A toy buggy of 660 g has a tube cage. This part joins its two side frames and carries the sheet roof and bonnet. 100,000 a year are needed.

Datum: the car's centre plane and the sockets at the windscreen's foot; y aft, z up, in mm.

- Side-frame sockets, 2 mm across and 2.8 deep, all facing inward along x. Mouths at x ±38.4 (y 0, z 0); ±30.0 (−45.5, −2.6); ±30.6 (19, 24); ±30.6 (67.5, 24). The first pair is round. The others are slots with 0.25 mm of float toward it. The joints are permanent.
- Roof underside at z 26.2, with 2 × 6 mm tapping screws at x ±29, y 23.3 and 63.7.
- Bonnet underside at z 2.2, with the same screws at (±35, −7) and (±26, −45.5).
- Both sheets are 0.7 mm thick.
- It must read as an open windscreen frame.
- A child may lift the car by its roof: 6.5 N.

Four cross tubes meet the four pairs of sockets. Each is 3 mm thick and ends in 1.94 mm pegs, which leave 0.06 mm for solvent cement. All pegs lie along x, so the side frames press straight on.

ABS suits the cement, and one moulding sets all eight pegs and eight screw seats to each other. The tubes lie at different heights, so the mould's parting steps from one to the next and no slide is needed.

Rails 3 mm wide tie the tubes together under the roof and bonnet edges. The screw bosses are 4.2 mm across and at least 5.3 mm deep, which is what a 6 mm screw has left after the sheet.

Lifted by the roof, each corner takes 1.6 N about 5 mm from its peg. That is 8 N mm, or 11 MPa in the 1.94 mm peg, well below what ABS bears. Two 2.5 mm bars lean together toward the top and draw the windscreen.

The model, in build123d:

```python
"""Cage top. x: to the car's left, y: aft, z: up. The brief's datum, the sockets at the windscreen's foot, lies at y -39.5, z 41 here."""

from math import radians, tan
from build123d import *

DRAFT = 1
FINE = 0.6
BOND = 0.06
SMALL_PILOT = 1.6
SMALL_BOSS = 4.2
CAGE_X = 40.6
CAGE_TUBE = 3
CAGE_STRUT = 2.5
KNOB_IN = 2.2
PEG_D = 2
PEG_L = 2.5
BELT_LINE = 41
ROOF_LINE = 65
TAIL_CREASE = 46
NOSE_CREASE = -39.5
TUMBLE, TAIL_TURN, NOSE_TURN = 18, 12, 10.5  # the cage leans in above the belt line, at the tail and at the nose
A_TOP = (-20.5, ROOF_LINE)
B_TOP = (28, ROOF_LINE)
A_FOOT = (NOSE_CREASE, BELT_LINE)
NOSE_TOP = (-85, 38.4)
TAIL_TOP = (87, 50.8)
TAIL_END = (92, BELT_LINE)
SCREEN_BARS = (21, 5)
ROOF_Z = 67.2
BONNET_Z = 43.2
ROOF_SCREWS = [(x, y) for x in (-29, 29) for y in (-16.2, 24.2)]
BONNET_SCREWS = [(-35, -46.5), (35, -46.5), (-26, -85), (26, -85)]
CUT = Mode.SUBTRACT


def outline(points, radius=0):
    """A polygon through (u, v) or (u, v, corner radius)."""
    with BuildSketch(mode=Mode.PRIVATE) as sketch:
        Polygon(*[p[:2] for p in points], align=None)
        radii = [p[2] if len(p) > 2 else radius for p in points]
        for r in set(radii) - {0}:
            corners = [Vector(p[:2]) for p, q in zip(points, radii) if q == r]
            fillet([v for v in sketch.vertices() if any((Vector(v) - c).length < 1e-5 for c in corners)], r)
    return sketch.face()


def oblong(u0, u1, v0, v1):
    return [(u0, v0), (u1, v0), (u1, v1), (u0, v1)]


def slab(shape, z0, z1, radius=0, draft=DRAFT, edge=0, on=Plane.XY, mode=Mode.ADD):
    """Extrudes an outline from z0 to z1. It narrows on the way by the draft, and its far edge may be rounded."""
    face = shape if isinstance(shape, Face) else outline(shape, radius)
    way = Vector(0, 0, z1 - z0)
    solid = Solid.extrude(face.translate((0, 0, z0)), way)
    if draft:
        solid = solid.draft([f for f in solid.faces() if abs(f.normal_at().Z) < 0.5], Plane((0, 0, z0), z_dir=way), draft)
    if edge:
        solid = solid.fillet(edge, solid.faces().sort_by(Axis((0, 0, 0), way))[-1].edges())
    add(on.location * solid, mode=mode)


def turned(profile, on=Plane.XY, arc=360, radius=0, mode=Mode.ADD):
    """Revolves a profile of (r, height)."""
    add(on.location * Solid.revolve(Plane.XZ.location * outline(profile, radius), arc, Axis.Z), mode=mode)


def post(d, z0, z1, at=((0, 0),), draft=FINE, lead=0, on=Plane.XY, mode=Mode.ADD):
    """Round bosses or bores, d across at z0, that narrow toward z1 and may end in a lead-in."""
    tip = d / 2 - abs(z1 - z0) * tan(radians(draft))
    end = [(tip, z1 - lead * (1 if z1 > z0 else -1)), (tip - lead, z1)] if lead else [(tip, z1)]
    with Locations(*[on.from_local_coords(p) - on.origin for p in at]):
        turned([(0, z0), (d / 2, z0), *end, (0, z1)], on, mode=mode)


def hole(d, z0, z1, at=((0, 0),), draft=0, on=Plane.XY):
    post(d, z0, z1, at, draft, on=on, mode=CUT)


def pilot(d, z0, z1, at=((0, 0),), on=Plane.XY):
    """A tapping screw's hole, entered at z0."""
    hole(d + 0.06, z0, z1, at, FINE, on)


def rod(a, b, d, mode=Mode.ADD):
    a, b = Vector(a), Vector(b)
    add(Solid.make_cylinder(d / 2, (b - a).length, Plane(a, z_dir=b - a)), mode=mode)


def cage_x(y, z):
    """Where the tubes of the left cage side lie."""
    return CAGE_X - tan(radians(TUMBLE)) * max(z - BELT_LINE, 0) - tan(radians(TAIL_TURN)) * max(y - TAIL_CREASE, 0) - tan(radians(NOSE_TURN)) * max(NOSE_CREASE - y, 0)


SOCKETS = [NOSE_TOP, A_FOOT, A_TOP, B_TOP, TAIL_TOP, TAIL_END]


def cross_tube(point):
    """A tube from side to side, with a peg at each end."""
    x, peg = cage_x(*point) - KNOB_IN, (PEG_D - BOND) / 2
    half = [(CAGE_TUBE / 2, x), (peg, x), (peg, x + PEG_L - 0.3), (peg - 0.3, x + PEG_L), (0, x + PEG_L)]
    turned([(r, -h) for r, h in reversed(half)] + half, Plane((0, *point), x_dir=(0, 1, 0), z_dir=(1, 0, 0)))


def screen_bar(way):
    return Vector(way * SCREEN_BARS[0], A_FOOT[0] + 1.4, BELT_LINE), Vector(way * SCREEN_BARS[1], A_TOP[0] - 1.4, ROOF_LINE)


with BuildPart() as top:
    for point in SOCKETS[:4]:
        cross_tube(point)
    for way in (-1, 1):
        rod(*screen_bar(way), CAGE_STRUT)
        with Locations(*screen_bar(way)):
            Sphere(CAGE_STRUT / 2 + 0.1)
        slab(oblong(way * 26, way * 29, A_TOP[0], B_TOP[0]), ROOF_LINE, ROOF_LINE + 1.3, draft=2)  # rails under roof and bonnet
        slab([(way * 22.5, NOSE_TOP[0]), (way * 25.5, NOSE_TOP[0]), (way * 35.5, A_FOOT[0]), (way * 32.5, A_FOOT[0])], BELT_LINE, BELT_LINE + 1.3, draft=2)
        slab(oblong(way * 22.3, way * 26, NOSE_TOP[0] - 1, NOSE_TOP[0] + 2.4), NOSE_TOP[1], BELT_LINE + 1.2, draft=2)
    for screws, level, seat in ((ROOF_SCREWS, ROOF_LINE, ROOF_Z), (BONNET_SCREWS[:2], BELT_LINE, BONNET_Z), (BONNET_SCREWS[2:], NOSE_TOP[1], BONNET_Z)):
        post(SMALL_BOSS, level, seat, screws)
        post(SMALL_BOSS, level, min(seat - 5.3, level - 1.7), screws)
        pilot(SMALL_PILOT, seat, seat - 7, screws)

result = top.part
```
